A sawing machine of 220 kg, carrying up to 30 kg of work, is anchored to a concrete floor at six points. Design the piece that spreads the load at each point.

- At four points it is welded under an upright steel angle, 63 x 63 x 6.
- At the other two it is welded under an upright plate 8 thick and 63 long, which stands along one edge.
- An M12 anchor with a 24 mm washer must go in from above, with room for a spanner beside the upright.
- On an uneven floor, three points may carry everything: 820 N each.
- Shims go underneath.
- Yearly need: 180, all alike.

One square plate serves both uprights: 63 x 63, the size of the angle, so nothing sticks out to trip over. It is laser-cut from 8 mm S235, welded on and painted with the frame.

The anchor hole is 13 for M12 and lies 36 from both outer edges. With the angle above it, the washer's edge is 18 from the steel. With the 8 mm plate it is 16. On the free sides the washer still has 15 of plate around it.

Pressure on the floor is low: 820 N over about 3,800 mm² is 0.2 MPa. The free inner corner is rounded by 3.

The model, in CadQuery:

```python
"""Foot."""

import cadquery as cq

LEG_W = 63
FOOT_T = 8
ANCHOR_AT, ANCHOR_D = 36, 13

result = (
    cq.Workplane("XY")
    .box(LEG_W, LEG_W, FOOT_T, centered=False)
    .edges("|Z and >X and >Y")
    .fillet(3)
    .cut(
        cq.Workplane("XY")
        .center(ANCHOR_AT, ANCHOR_AT)
        .circle(ANCHOR_D / 2)
        .extrude(FOOT_T)
    )
)
```
